A motor's power lead, 7 mm thick with a soft jacket, must be held so that pull, push and twist never reach its cores; reckon with a 50 N tug. The lower half of the clamp is on the housing. We need the upper half.

Origin: middle of the joint between the halves, X along the lead, Z up. The lower half is 4.8 x 16.2 mm, with a groove of radius 3.6, 3.2 mm deep, and two ribs 0.3 mm high at x ±1.2. M2 threads lie at y ±6; the screw heads are 4 mm across and 1.6 high.

A lid covers it all, so stay within 6.4 mm along the lead, 16.8 mm across and 4.7 mm above the joint. The fitter undoes it when he changes the lead. About 100 °C. 40,000 a year.

The joint should close hard, so that the squeeze comes from the shape and not from the fitter's hand. The saddle's groove mirrors the lower half: 3.2 mm deep, with the same two ribs. When the feet meet, the 7 mm jacket is pressed to 6.4 mm, and to 5.8 mm at the ribs, which bite against pull.

Glass-filled PBT keeps its stiffness in the heat and cannot short a damaged core. The saddle is injection-moulded, and the core forms the ribbed groove.

It is 4.8 mm long and 16.2 wide, to match the lower half. The arch has 1.3 mm of wall over the groove and ends 4.5 mm above the joint, just under the lid. The feet are 1.8 mm thick. Round pockets cut into the arch's flanks make room for the screw heads and still leave about 0.9 mm of wall beside the lead.

CAD program (build123d, mm):

```python
"""Cord saddle. Screwed down until its feet meet the cradle, it takes pull, push and twist off the power lead's cores"""

from build123d import *

CLEAR = {2: 2.4, 2.5: 2.9, 3: 3.4}  # clearance holes, ISO 273 medium
CLAMP_X = -6.8
CLAMP_L = 4.8
CLAMP_W = 16.2
CLAMP_SCREW_Y = 6
CLAMP_R, CLAMP_DEPTH, CLAMP_RIB = 3.6, 3.2, 0.3  # each half's groove; the 7 mm lead is pressed to 6.4, and to 5.8 at two ribs
SADDLE_FOOT, SADDLE_WALL = 1.8, 1.3
CLAMP_SCREWS = [(CLAMP_X, CLAMP_SCREW_Y), (CLAMP_X, -CLAMP_SCREW_Y)]
LOW = (Align.CENTER, Align.CENTER, Align.MIN)


def clamp_groove():
    """The ribbed groove in each half of the lead's clamp: along X, and down from the joint at z = 0."""
    rib = [(-0.5, CLAMP_R), (-0.2, CLAMP_R - CLAMP_RIB), (0.2, CLAMP_R - CLAMP_RIB), (0.5, CLAMP_R)]
    with BuildPart() as groove:
        with BuildSketch(Plane.XY.offset(CLAMP_R - CLAMP_DEPTH)):
            Polygon((CLAMP_L, 0), (CLAMP_L, CLAMP_R), *[(side * CLAMP_L / 4 - x, r) for side in (1, -1) for x, r in rib], (-CLAMP_L, CLAMP_R), (-CLAMP_L, 0), align=None)
        revolve(axis=Axis((0, 0, CLAMP_R - CLAMP_DEPTH), (1, 0, 0)))
    return groove.part


screws = [(0, y) for _, y in CLAMP_SCREWS]
with BuildPart() as saddle:
    with BuildSketch(Plane.YZ):
        with Locations((0, CLAMP_DEPTH - CLAMP_R)):
            Circle(CLAMP_R + SADDLE_WALL)
        Rectangle(CLAMP_W + 1, 2 * SADDLE_FOOT)
    extrude(amount=CLAMP_L, both=True)
    with BuildSketch():
        RectangleRounded(CLAMP_L, CLAMP_W, 1)
    extrude(amount=CLAMP_R + SADDLE_WALL, taper=1, mode=Mode.INTERSECT)
    add(clamp_groove(), rotation=(180, 0, 0), mode=Mode.SUBTRACT)
    with Locations(*screws):
        Hole(CLEAR[2] / 2)
    with Locations((0, 0, SADDLE_FOOT)), Locations(*screws):
        Cone(2.1, 2.2, CLAMP_R, align=LOW, mode=Mode.SUBTRACT)

result = saddle.part
```
